- **Job:** frame of a bench rack that holds 24 PCR tubes against magnets, with the outer side of each tube in view.
- **Datum:** centre of the underside; x along, y across, z up.
- **Tubes:** 6.0 ± 0.1 mm across, 7 mm rim, 21 mm long. Twelve per row at 9 mm pitch, x = −49.5 to 49.5. Their guide axes cross the top face at y = ±7, z = 34.8 and lean 12° from vertical, lower ends inward. Tips hang freely at about z = 18.
- **Magnets:** twelve rods, 6.35 mm diameter and length, along y at the same x, z = 25, centred on y = 0. Both poles stay exposed and their field undiverted.
- **Feet:** four, 6 mm across and 2 mm high, at x = ±49.5, y = ±14.3; 1.2 mm shows.
- **Load:** 70 N downward on the top face at y = ±10.5, at any tube.
- **Room:** 127 × 42 mm in plan.
- **Mass:** under 180 g.
- **Environment:** water, buffer, 70% ethanol, 4 to 80 °C.
- **Quantity:** 2,000 a year.

Everything repeats along x, and the tubes must stay visible, so an I-section suits: flange for tubes, web for magnets, base for feet. I extrude it in aluminium 6061-T6, which leaves the field alone, then saw, mill and hard anodise it. It weighs about 116 g.

The web is 4.8 mm thick, so each rod stands 0.78 mm proud on both sides and meets the tube first. Its seats are 6.5 mm through holes, with room for coating and epoxy.

The tube bores are 6.2 mm, which still passes a 6.1 mm tube once anodised. They run 6 mm deep, through the 3.5 mm flange and into the 2.5 mm root fillet, which would otherwise foul the tube.

Under 70 N no bridge between bores or seats bends beyond 80 MPa, far below yield.

The base is 37.6 mm wide and puts the feet outboard of the load. Recesses 0.8 mm deep keep the feet from creeping.

The model, in CadQuery:

```python
"""Body."""

import cadquery as cq

LENGTH = 108
WIDTH = 37.6
HEIGHT = 34.8
TOP_WIDTH = 24.5
TOP_THICK = 3.5
WEB = 4.8
BASE_THICK = 7
BASE_FLAT = 22  # across the level part, between the two slopes
BASE_EDGE = 3.5
ROOT_R = 2.5
CORNER_R = 3
TOP_EDGE_R = 1
EDGE_BREAK = 0.3  # all round the underside
PLACES = 12
PITCH = 9
ROW_Y = 7  # from the middle, on the top face
HOLE_D = 6.2  # anodised, it still passes a 6.0 tube that is moulded 0.1 over
HOLE_DEPTH = 6  # along its axis; it runs out in the root fillet
MOUTH_D = 6.6  # an edge break; the tube's own cone is the lead-in
TILT = 12  # steeper than the tube's cone, which thus meets the magnet before the rim meets the top
MAGNET_Z = 25
SEAT_D = 6.5  # with room for the anodising and the epoxy
FOOT_INSET = 4.5
RECESS_D = 6.5
RECESS_DEPTH = 0.8
FRONT, REAR = SIDES = (-1, 1)
PLACE_XS = [(i - (PLACES - 1) / 2) * PITCH for i in range(PLACES)]
FOOT_XYS = [(i * (LENGTH / 2 - FOOT_INSET), j * (WIDTH / 2 - FOOT_INSET)) for j in SIDES for i in SIDES]


def half_section(stock=0):
    """Corners (y, z) of the section's rear half, with stock on the faces that are milled."""
    fall = (BASE_THICK - BASE_EDGE) / ((WIDTH - BASE_FLAT) / 2)
    return [
        (WIDTH / 2 + stock, -stock),
        (WIDTH / 2 + stock, BASE_EDGE - fall * stock),
        (BASE_FLAT / 2, BASE_THICK),
        (WEB / 2, BASE_THICK),
        (WEB / 2, HEIGHT - TOP_THICK),
        (TOP_WIDTH / 2 + stock, HEIGHT - TOP_THICK),
        (TOP_WIDTH / 2 + stock, HEIGHT + stock),
    ]


def holes(side):
    """The mouths of one row of tube holes, z pointing up and outward along the bore."""
    return [cq.Location((x, side * ROW_Y, HEIGHT), (-side * TILT, 0, 0)) for x in PLACE_XS]


def seats():
    """The middles of the magnet seats, z pointing to the front."""
    return [cq.Location((x, 0, MAGNET_Z), (90, 0, 0)) for x in PLACE_XS]


section = half_section() + [(-y, z) for y, z in reversed(half_section())]
body = (
    cq.Workplane("YZ")
    .polyline(section)
    .close()
    .extrude(LENGTH / 2, both=True)
    .edges("|X")
    .filter(lambda e: abs(e.Center().y) < WEB)
    .fillet(ROOT_R)
    .edges("|Z")
    .filter(lambda e: abs(e.Center().y) > WEB)
    .fillet(CORNER_R)
    .faces(">Z")
    .edges()
    .fillet(TOP_EDGE_R)
    .faces("<Z")
    .edges()
    .chamfer(EDGE_BREAK)
)

# Tube holes, countersunk square to the top face
body = body.cut(
    cq.Workplane("XY").pushPoints(holes(FRONT) + holes(REAR)).cylinder(2 * HOLE_DEPTH, HOLE_D / 2)
)
mouth = cq.Solid.makeCone(MOUTH_D / 2, 0, MOUTH_D / 2, dir=cq.Vector(0, 0, -1))
body = body.cut(
    cq.Workplane("XY", origin=(0, 0, HEIGHT))
    .rarray(PITCH, 2 * ROW_Y, PLACES, 2)
    .eachpoint(lambda loc: mouth.moved(loc), True)
)

# Magnet seats, drilled through the web
body = body.cut(cq.Workplane("XY").pushPoints(seats()).cylinder(2 * WEB, SEAT_D / 2))

# Recesses that keep the feet from creeping
body = body.cut(cq.Workplane("XY").pushPoints(FOOT_XYS).circle(RECESS_D / 2).extrude(RECESS_DEPTH))

result = body
```
